Satellite receivers on a camera drone stand on thin masts, away from the power wiring. Design the piece that joins a receiver to its mast.

- Datum: the mast's top end, on its axis.
- The mast is an aluminium tube of 5 mm outside diameter.
- The receiver is a disc of 60 mm diameter and 30 g, with a flat underside, level and central over the mast.
- Its lead, 2.5 mm thick, leaves the underside 13 mm from the axis, heading straight down, and reaches the mast 40 mm lower.
- The receiver contains a compass.
- The mast is folded by hand for transport, so the joint gets pushed about. It is never taken apart.
- Outdoor use; 150 a year.

The compass rules out steel, so the seat is turned from 6061 bar and anodised.

A disc of 20 mm diameter and 3 mm thickness carries the receiver, which is stuck to it. Its edge is 10 mm from the axis and the lead's near side is 11.75 mm, so the lead hangs free.

Below the disc, a boss 9 mm in diameter and 10 mm long slips over the mast. The bore is 5.1 mm, which leaves 0.05 mm all round for glue. The glued length is twice the mast's diameter, enough to keep the disc square when somebody folds the mast by its receiver. The bore ends at the disc, so the mast's end sets the height without a gauge.

Boss and bore are turned from one end in one set-up, then the piece is turned round to face the disc.

CAD program (build123d, mm):

```python
"""Puck seat."""

from build123d import *

GLUE_GAP = 0.1
MAST_D = 5
SEAT_D = 20
SEAT_T = 3
SEAT_BOSS = (9, 10)
BASE = (Align.CENTER, Align.CENTER, Align.MIN)
HANG = (Align.CENTER, Align.CENTER, Align.MAX)

with BuildPart() as seat:
    Cylinder(SEAT_D / 2, SEAT_T, align=BASE)
    Cylinder(SEAT_BOSS[0] / 2, SEAT_BOSS[1], align=HANG)
    Cylinder((MAST_D + GLUE_GAP) / 2, SEAT_BOSS[1], align=HANG, mode=Mode.SUBTRACT)

result = seat.part
```
